A cassette of two 3 mm grids with foam between them is held shut at the top, and lifted out of its tank, by this one piece, which turns through 90 degrees on a 5 mm post in the front grid. From the post's axis, both grids' top edges are 5 mm up, their outer faces are 13.6 mm apart when shut and pushed outward with about 15 N, the post's head leaves 2 mm in front of the front grid, and a window in the rear grid runs from 89 to 114 mm to the closing side with its top edge 0.5 mm below the axis. Wet gloved fingers should work it with 5 to 15 N and lift with up to 12 N, nothing may rise more than 24 mm above the axis, and 2,000 a year will work in buffer with 20% methanol.

The latch is an inverted U that swings over both top edges, moulded in ABS with 1.4 mm walls. Its inside is 13.6 mm wide at the web, so it sets the closed thickness. Flanges 10 mm long and 88 mm wide see 6 x 15 x 10 / (88 x 1.4²), about 5 MPa.

The front flange thickens to 1.8 mm at the ear, which fits the 2 mm under the post's head. The hole is 5.25 mm, so it turns freely.

The lifting tab, 15 mm wide, stands straight above the pivot, so that pulling it hardly turns the latch. It ends 19.5 mm up.

At the free end a tongue runs behind the rear grid. Its 0.5 mm nub clicks into the window and catches the top edge if the latch starts to rise. A small bar there lands on the grids and keeps the rest of the web clear.

Behind the tab, a rib 5 mm from the axis lands on the front grid's edge at 90 degrees. Lead-ins on the rear flange guide it over the spread grids.

The model, in build123d:

```python
"""Latch. Built about its pivot. The front flange swells into the ear, from which the thin lifting tab rises."""

from math import radians, tan
from build123d import *

DRAFT = 0.5
SLOPE = tan(radians(DRAFT))
FROM_FOOT = (Align.CENTER, Align.MIN)
STANDING = (Align.CENTER, Align.CENTER, Align.MIN)
LENGTH = 220
CLOSED = 13.6
GRID_HEIGHT = 100.5
WINDOW = 24.5
ROW_FOOT, ROW_PITCH, TOP_WINDOW = 14.5, 32, 16.5
ROWS = [(ROW_FOOT + n * ROW_PITCH, high) for n, high in enumerate((WINDOW, WINDOW, TOP_WINDOW))]
PIVOT_Z = 95.5
CLIP_LENGTH, CLIP_R = 88, 4  # the flanges' length along the grids, and their corners
LATCH_WALL, LATCH_FLANGE = 1.4, 10
EAR, EAR_TAPER, EAR_HOLE = 1.8, (20, 40), 5.25  # its thickness at the pivot runs out along the flange
LEAD_IN, LEAD_RUN = 0.8, 1.6  # along the latch's rear flange and round its heel
TAB_WIDTH, TAB_TOP, EAR_DROP, EAR_RUN, EAR_TOE, EAR_R = 15, 19.5, 7, 16, 6, 6.5  # from the pivot
EDGE_Z = GRID_HEIGHT - PIVOT_Z
REST, REST_WIDTH, REST_X = 0.3, 2, -88  # shut, the latch lands on this bar near its free end, and its heel stays clear
WEB_Z = EDGE_Z + REST
STOP_DEPTH, STOP_LAND, STOP_TOP = 2.5, 1.2, 15  # open, a rib behind the tab lands on the front grid's edge
HEEL_RUN, HEEL_RISE = 4, 3
TONGUE, TONGUE_HEIGHT = 5, 8  # the rear flange runs on behind the rear grid
NUB_D, NUB_TIP, NUB = 3.6, 1.8, 0.5  # and a nub on it clicks into a window
NUB_Z = sum(ROWS[-1]) - PIVOT_Z - NUB_D / 2 - 0.1


def latch_room(deep):
    """The inside of the latch, from the web down: the closed cassette, with draft, and a lead-in for the rear grid."""
    half, lip = CLOSED / 2, CLOSED / 2 + LATCH_FLANGE * SLOPE
    with BuildPart() as room:
        with BuildSketch(Plane.YZ.offset(-TAB_WIDTH / 2)), Locations((0, WEB_Z)):
            Polygon((half, 0), (-half, 0), (-half - deep * SLOPE, -deep), (lip + LEAD_IN, -deep),
                    (lip + LEAD_IN, -LATCH_FLANGE), (lip, LEAD_RUN - LATCH_FLANGE), align=None)
        extrude(amount=CLIP_LENGTH, dir=(-1, 0, 0))
        with Locations((REST_X, 0, EDGE_Z)):
            Box(REST_WIDTH, 2 * CLOSED, REST, align=STANDING, mode=Mode.SUBTRACT)
    return room.part


half, foot, top = TAB_WIDTH / 2, WEB_Z - LATCH_FLANGE, WEB_Z + LATCH_WALL
front, rear = Plane.XZ.offset(CLOSED / 2), Plane.XZ.offset(-CLOSED / 2)
with BuildPart() as latch:
    with BuildSketch(front) as hood:
        with Locations((-half, foot)):
            Rectangle(CLIP_LENGTH, top - foot, align=(Align.MAX, Align.MIN))
        fillet(hood.vertices().group_by(Axis.Y)[0], CLIP_R)
    extrude(amount=CLOSED + LATCH_WALL, dir=(0, 1, 0))
    draft(latch.faces().sort_by(Axis.Z)[-1], -front, DRAFT)
    with BuildSketch(front) as heel:
        Polygon((-half - HEEL_RUN, WEB_Z), (-EDGE_Z, WEB_Z), (-EDGE_Z, top + HEEL_RISE), (-half - HEEL_RUN, top), align=None)
    extrude(amount=STOP_DEPTH, dir=(0, 1, 0))
    with BuildSketch(Plane.XY.offset(WEB_Z)), Locations((-EDGE_Z, -CLOSED / 2)):
        Polygon((0, 0), (0, STOP_DEPTH), (-STOP_LAND, STOP_DEPTH), (EDGE_Z - half, 0), align=None)
    extrude(amount=STOP_TOP - WEB_Z)
    with BuildSketch(front):
        Rectangle(TAB_WIDTH, TAB_TOP - half, align=FROM_FOOT)
        with Locations((0, TAB_TOP - half)):
            Circle(half)
        add(heel.sketch_local)
    extrude(amount=LATCH_WALL, dir=(0, -1, 0))
    with BuildSketch(front) as ear:
        Polygon((-EAR_RUN, foot), (EAR_TOE, -EAR_DROP), (half, -1), (half, top), (-EAR_RUN, top), align=None)
        fillet(ear.vertices().group_by(Axis.Y)[-1].sort_by(Axis.X)[-1], EAR_R)
        fillet(ear.vertices().sort_by(Axis.Y)[0], 1)
        add(hood.sketch_local)
    extrude(amount=EAR, dir=(0, -1, 0))
    with BuildSketch(), Locations((0, -CLOSED / 2)):
        Polygon((-EAR_TAPER[0], -EAR), (-EAR_TAPER[1], -LATCH_WALL), (-LENGTH, -LATCH_WALL), (-LENGTH, -EAR), align=None)
    extrude(amount=TAB_TOP, both=True, mode=Mode.SUBTRACT)
    with BuildSketch(rear), Locations((-half - CLIP_LENGTH, foot)):
        RectangleRounded(2 * TONGUE, TONGUE_HEIGHT, 1, align=FROM_FOOT)
    extrude(amount=-LATCH_WALL)
    with Locations(rear), Locations((-half - CLIP_LENGTH - TONGUE / 2, NUB_Z)):
        Cone(NUB_D / 2, NUB_TIP / 2, NUB, align=STANDING)
    add(latch_room(2 * LATCH_FLANGE), mode=Mode.SUBTRACT)
    corner = Vector(-half - CLIP_R, CLOSED / 2 + LATCH_FLANGE * SLOPE, foot + CLIP_R)
    with BuildSketch(Plane(corner, x_dir=(0, 1, 0), z_dir=(1, 0, 0))), Locations((0, -CLIP_R)):
        Polygon((-LEAD_IN, 2 * LEAD_RUN), (-LEAD_IN, -LEAD_RUN), (2 * LEAD_IN, -LEAD_RUN), align=None)
    revolve(axis=Axis(corner, (0, -1, 0)), revolution_arc=90, mode=Mode.SUBTRACT)
    with Locations(front):
        Hole(EAR_HOLE / 2)

result = latch.part
```
